- This is the back half of a toy robot's head, which a child turns by hand.
- Datum: neck axis, on the seam between the head's halves; z from the robot's floor.
- Seam outline of the front half's dome, beyond which its raised plates stand up to 2.4 mm (half width at z): 13 at 220.6, 17.5 at 228, 21 at 238, 22.3 at 249, 19.5 at 258.5, 12 at 265.2, 0 at 268.
- Front half: a 4.8 mm screw boss ends 13 mm forward of the seam at z 244.5; two 2.25 mm sockets open at the seam, x ±13, z 232.
- A 2.3 x 8 mm thread-forming screw, its head 4.4 mm across, is driven from behind and joins the halves.
- Torso collar: wall from z 217.6 to 219.3, bore 10.3 mm. A rubber ring, 15 mm bore and 1.5 mm cord, lies on it for friction.
- A 3.2 mm silicone sleeve with lamp wires runs up the neck axis and must not pull out.
- Load: 50 N straight down. The front half takes the turning stops.
- Yearly need: 100,000.

A child's 50 N push and an exact fit to the front half are the main demands. ABS, injection moulded with a 1.7 mm wall, gives a tough dome that leaves the mould straight backwards.

Half of the neck peg is part of the shell: 10 mm across, with a 14 mm flange under the collar, so the head cannot be pulled off once the torso is shut. Above the collar a step stands 0.3 mm clear. Under a hard push it lands on the collar, and even this half alone carries 50 N over about 45 mm², 1.1 MPa, so the rubber ring is not crushed.

The peg is bored 6.8 mm for the wires. A rib at z 228 has half of a 2.8 mm hole and pinches the 3.2 mm sleeve against the front half.

One screw tube reaches 14.2 mm past the seam to take the front boss. Two 2 mm pins keep the halves from shifting. Crest and brow plates stand up to 2.2 mm proud. The room inside does not follow them, so the shell is up to 3.9 mm thick there; these places cool last and may show sink marks. Against these the mould's core should reach 1.5 mm further in behind brow and crest, which leaves at most 2.4 mm there; this is not drawn yet.

CAD program (FreeCAD, mm):

```python
"""Head rear."""

import math
import FreeCAD as App
import Part
from FreeCAD import Vector

WALL = 1.7
DRAFT = 1.0
PIN_DRAFT = 0.6
RIB = 1.2
PLAY = 0.2
LEAD_IN = 0.3
CONE = 0.03  # slope of round faces that stand along the pull
CLEARANCE_D = 2.5
WELL_D = 4.8
BOSS_D, TUBE_D, SPIGOT, SEAT = 4.8, 7.2, 1.2, 1.6
DOWEL_D = 2
DOWEL_LENGTH = 2.5
NECK_Z = 219.3
PEG_R, PEG_BORE_R, FLANGE_R, FLANGE = 5, 3.4, 7, 2.2
RING_BORE = 15
RING_GAP = 1.1
FLANGE_PLAY = 0.12  # the flange bears inside the wall, and so keeps the ring squeezed by a fifth
CHIN_Z = NECK_Z + RING_GAP
SKULL = [(13, CHIN_Z + 0.2), (17.5, 228), (21, 238), (22.3, 249), (19.5, 258.5), (12, 265.2), (0, 268)]  # (radius, up); round in plan
CROWN_RIDGE = [(5.3, 259), (7.6, 263), (8.2, 272)]
NAPE_BROW = [(0, 246.5), (3.5, 245.5), (10, 248), (16, 249.5), (21, 254), (24, 260), (19, 266), (12.5, 260.5), (5, 255.5), (0, 254)]
NAPE_BLADE = [(6.7, 252), (12.5, 254), (23, 260.5), (20, 264.5), (13, 257), (8, 254.5)]
NAPE_CREST = [(2.7, 249.8), (5.4, 254.7), (4.8, 262), (4.2, 272)]
NAPE_TEMPLE = [(12, 241.5), (18, 244), (26, 243), (26, 251), (20, 252), (15.5, 248)]
HEAD_SCREW = (0, 244.5, 13)  # (across, up, depth at which tube and boss meet)
HEAD_DOWELS = [(13, 232), (-13, 232)]
WIRE_CLAMP_Z = 228
WIRE_CLAMP_D = 2.8

ACROSS, PULL, UP = Vector(1, 0, 0), Vector(0, 1, 0), Vector(0, 0, 1)


def tan(angle):
    return math.tan(math.radians(angle))


def dot(a, b):
    return sum(p * q for p, q in zip(a, b))


def flipped(points):
    return [(-a, z) for a, z in points]


def both(points):
    """The points and their mirror images; of an outline, in order round it."""
    return list(points) + [p for p in flipped(points)[::-1] if p[0]]


def pair(points):
    return [points, flipped(points)]


def rectangle(a0, a1, z0, z1):
    return [(a0, z0), (a1, z0), (a1, z1), (a0, z1)]


def shrunk(outline, by):
    """An outline with each side moved inward."""
    turn = math.copysign(1, sum(p[0] * q[1] - q[0] * p[1] for p, q in zip(outline, outline[1:] + outline[:1])))
    moved = []
    for before, corner, after in zip(outline[-1:] + outline[:-1], outline, outline[1:] + outline[:1]):
        m, n = (((p[1] - q[1]) / math.dist(p, q), (q[0] - p[0]) / math.dist(p, q)) for p, q in ((before, corner), (corner, after)))
        moved.append(tuple(c + turn * by * (u + v) / (1 + dot(m, n)) for c, u, v in zip(corner, m, n)))
    return moved


def sewn(loops):
    faces = [Part.Face(Part.makePolygon(loop + loop[:1])) for loop in loops]
    return Part.makeSolid(Part.Shell(faces))


def stencil(outline, depth, low=-1, high=32, draft=DRAFT):
    """A drafted prism along the pull that has the outline at the given depth."""
    a, b = ([Vector(x, d, z) for x, z in shrunk(outline, (d - depth) * tan(draft))] for d in (low, high))
    return sewn([a, b] + [[a[i - 1], a[i], b[i], b[i - 1]] for i in range(len(a))])


def rib(a0, a1, z0, z1, depth):
    """A rib that comes from the shell's wall and ends at a depth."""
    return stencil(rectangle(a0, a1, z0, z1), depth, depth, 45, -PIN_DRAFT)


def turned(profile, origin, axis, angle=360):
    """A profile of (radius, along) turned about an axis; a list in it is a curve."""
    runs = [[origin + ACROSS * r + axis * s for r, s in (item if isinstance(item, list) else [item])] for item in profile]
    edges = []
    for run, after in zip(runs, runs[1:] + runs[:1]):
        if len(run) > 1:
            curve = Part.BSplineCurve()
            curve.interpolate(run)
            edges.append(curve.toShape())
        edges.append(Part.LineSegment(run[-1], after[0]).toShape())
    return Part.Face(Part.Wire(edges)).revolve(origin, axis, angle)


def post(across, up, diameter, start, end=45):
    """A round boss from a depth out to the wall; toward the wall it thickens."""
    r, length = diameter / 2, end - start
    return Part.makeCone(r, r + length * tan(PIN_DRAFT), length, Vector(across, start, up), PULL)


def within(features, form):
    """Bosses and ribs, cut off in the middle of the wall."""
    beyond_seam = Part.makeBox(80, 40, 100, Vector(-40, -40, 200))
    limit = form.fuse(beyond_seam)
    return [feature.common(limit) for feature in features]


def screw_tube(screw):
    """A tube that reaches past the seam to the screw boss of the mating shell."""
    a, z, m = screw
    return post(a, z, TUBE_D, -m - SPIGOT)


def screw_well(screw):
    """In the tube: a socket for the boss, the screw's seat, and the well for its head."""
    a, z, m = screw
    s, c, w = (BOSS_D + PLAY) / 2, CLEARANCE_D / 2, WELL_D / 2
    profile = [(0, -SPIGOT - 0.1), (s + 0.15, -SPIGOT - 0.1), (s, 0), (c, 0), (c, SEAT), (w, SEAT), (w + 45 * tan(PIN_DRAFT), 45), (0, 45)]
    return turned(profile, Vector(a, -m, z), PULL)


def dowel_pins(places):
    """Pins that locate a shell on its mate."""
    r = DOWEL_D / 2
    profile = [(0, -DOWEL_LENGTH), (r - LEAD_IN, -DOWEL_LENGTH), (r, LEAD_IN - DOWEL_LENGTH), (r, 0), (r + 0.5, 0), (r + 0.5 + 30 * tan(PIN_DRAFT), 30), (0, 30)]
    return [turned(profile, Vector(a, 0, z), PULL) for a, z in places]


def skull(inset=0.0):
    """The helmet's dome; a negative inset gives the faces of its raised plates."""
    ring = shrunk(both(SKULL), inset)[: len(SKULL)]
    ring[-1] = (0, ring[-1][1])
    return turned([(0, ring[0][1] - ring[0][0] * CONE), ring], Vector(0, 0, 0), UP, 180)


def head_plates():
    """Crest, brows and temples, each an outline that stands proud of the dome."""
    middle = [(NAPE_BROW, 1.5), (CROWN_RIDGE, 0.9), (NAPE_CREST, 2.0)]
    paired = [(NAPE_BLADE, 2.2), (NAPE_TEMPLE, 1.0)]
    plates = [(both(outline), height) for outline, height in middle] + [(o, height) for outline, height in paired for o in pair(outline)]
    return [skull(-height).common(stencil(outline, 15)) for outline, height in plates]


def neck_peg():
    """A flanged peg along its axis, from its free end up into the chin. The torso's wall ends at NECK_Z."""
    under, step = NECK_Z - WALL - FLANGE_PLAY, RING_BORE / 2 - 0.05
    profile = [
        (0, under - FLANGE),
        (FLANGE_R, under - FLANGE + 0.2),
        (FLANGE_R, under - LEAD_IN),
        (FLANGE_R - 2 * LEAD_IN, under),
        (PEG_R, under + 0.06),
        (PEG_R, NECK_Z + 0.3),
        (step, NECK_Z + 0.38),
        (step, CHIN_Z + 1),
        (0, CHIN_Z + 1),
    ]
    return turned(profile, Vector(0, 0, 0), UP, 180)


def neck_bore():
    profile = [(0, NECK_Z - 6), (PEG_BORE_R, NECK_Z - 6 + 0.2), (PEG_BORE_R, CHIN_Z + 4), (0, CHIN_Z + 4.2)]
    return turned(profile, Vector(0, 0, 0), UP, 180)


def wire_clamp():
    """A rib in each half; between them they pinch the sleeve of the lamp's wires."""
    jaw = rib(-3, 3, WIRE_CLAMP_Z - RIB / 2, WIRE_CLAMP_Z + RIB / 2, PLAY / 2)
    return jaw.cut(Part.makeCylinder(WIRE_CLAMP_D / 2, 6, Vector(0, 0, WIRE_CLAMP_Z - 3)))


head = skull()
for plate in head_plates():
    head = head.fuse(plate).removeSplitter()
head = head.fuse(neck_peg()).removeSplitter()
head = head.cut(skull(WALL))
for feature in within([screw_tube(HEAD_SCREW)] + dowel_pins(HEAD_DOWELS) + [wire_clamp()], skull(WALL / 2)):
    head = head.fuse(feature).removeSplitter()
head = head.cut(neck_bore()).cut(screw_well(HEAD_SCREW))

result = head.removeSplitter()
Part.show(result)
```
